Inside a robot's elbow, this piece holds the fixed ring of a strain wave gear and the tail bearing of the shaft it drives. The datum is the motor-side face of a 12 mm bulkhead, with z toward the shaft. The bulkhead has a 68 mm bore, a 95 mm spot face and four M4 threads on an 82 mm circle, each 15° anticlockwise from top, left, bottom and right, seen from the motor. The motor's adapter seats at z = −10 with a 60 mm spigot, 2 mm long. The gear's ring, 60 mm across and 6.5 wide, seats at z = 4 with twelve M3 screws on a 54 mm circle; its 43 mm cup reaches z = 25.4. The bearing, 30 × 42 × 7, starts at z = 27. Fresh grease arrives through a 4 mm hole at the top, 40 mm off the axis, and must reach the gear's motor side; old grease leaves by the bore's left at z = 7. Peak torque is 43 N m, and 1,000 are made yearly.

The gear ring and the bearing must share one axis, so both seats are bored in one chucking. The piece is turned from 6061-T6, which is light and strong enough: 43 N m puts only 43/0.041/4 = 260 N on each M4 screw.

A 92 mm flange, 10 mm thick, lies on the bulkhead, and a 68 mm spigot centres the housing in its bore. The 60 mm recess takes the gear ring on its floor and the adapter's spigot in its mouth, so the motor lines up with the gear. Behind it a 46 mm bore clears the cup by 1.5 mm all round. The bearing is pressed in against a lip with a 39 mm opening.

Grease crosses the flange through a 4 mm hole. A 5 mm channel in the motor-side face leads it inward to the gear. A 3 mm radial hole at z = 7 lets the old grease out.

The model, in CadQuery:

```python
"""Roll housing.

Here the bulkhead's motor-side face is at z = 6, so heights are 6 mm more than in the brief. Seen from the motor, x points left and y up.
"""

import math
import cadquery as cq

PITCH = {3: 0.5}
CLEAR = {4: 4.5}
LEAD = 0.5
PLAY = 0.04
TIGHT = 0.006
WAVE_D, WAVE_PCD, WAVE_SCREWS = 60, 54, 12

BULKHEAD_X = 6
ROLL_PORT_X, ROLL_FEED_R, ROLL_FEED_D = 13, 40, 4
FIT = PLAY / 2
ROLL_FLANGE_X = -4
ROLL_SPLINE_X = 10
TAIL_BEARING_X = 33
ROLL_HOUSING = [
    (30, ROLL_FLANGE_X + LEAD), (30 + LEAD, ROLL_FLANGE_X),
    (46 - LEAD, ROLL_FLANGE_X), (46, ROLL_FLANGE_X + LEAD),
    (46, BULKHEAD_X - LEAD), (46 - LEAD, BULKHEAD_X),
    (34 - FIT, BULKHEAD_X),
    (34 - FIT, 21), (33 - FIT, 22),
    (27, 22),
    (27, 41), (26, 42),
    (19.5, 42), (19.5, 40), (21 - TIGHT, 40),
    (21 - TIGHT, TAIL_BEARING_X + LEAD), (21 - TIGHT + LEAD, TAIL_BEARING_X),
    (23, TAIL_BEARING_X), (23, ROLL_SPLINE_X), (30, ROLL_SPLINE_X),
]

# A profile revolved about z
housing = cq.Workplane("XZ").polyline(ROLL_HOUSING).close().revolve(360, (0, 0, 0), (0, 1, 0))

# Flange screws, oil feed and its channel, from the flange's face
flange = cq.Workplane(cq.Plane(origin=(0, 0, ROLL_FLANGE_X), xDir=(1, 0, 0), normal=(0, 0, -1)))
channel_end = WAVE_D / 2 - 2
housing = (
    housing.copyWorkplane(flange)
    .polarArray(82 / 2, 15, 360, 4)
    .hole(CLEAR[4])
    .copyWorkplane(flange)
    .pushPoints([(0, -ROLL_FEED_R)])
    .hole(ROLL_FEED_D)
    .copyWorkplane(flange)
    .center(0, -(ROLL_FEED_R + channel_end) / 2)
    .slot2D(ROLL_FEED_R - channel_end + ROLL_FEED_D + 1, ROLL_FEED_D + 1, 90)
    .cutBlind(-5)
)

# Tapped holes for the circular spline
tap_r, tap_depth = 3 / 2, 6.5
core = 2.5 / 2
drilled_depth = tap_depth + 3 * PITCH[3]
tap = (
    cq.Workplane("XZ")
    .polyline([
        (0, 0), (tap_r, 0), (tap_r, tap_depth), (core, tap_depth), (core, drilled_depth),
        (0, drilled_depth + core * math.tan(math.radians(20))),
    ])
    .close()
    .revolve(360, (0, 0, 0), (0, 1, 0))
    .val()
)
taps = (
    cq.Workplane("XY", origin=(0, 0, ROLL_SPLINE_X))
    .polarArray(WAVE_PCD / 2, 180 / WAVE_SCREWS, 360, WAVE_SCREWS)
    .eachpoint(lambda loc: tap.moved(loc), useLocalCoordinates=True)
)
housing = housing.cut(taps)

# Vent
vent = cq.Workplane("YZ", origin=(35, 0, ROLL_PORT_X)).circle(3 / 2).extrude(-12.5)
result = housing.cut(vent)
```
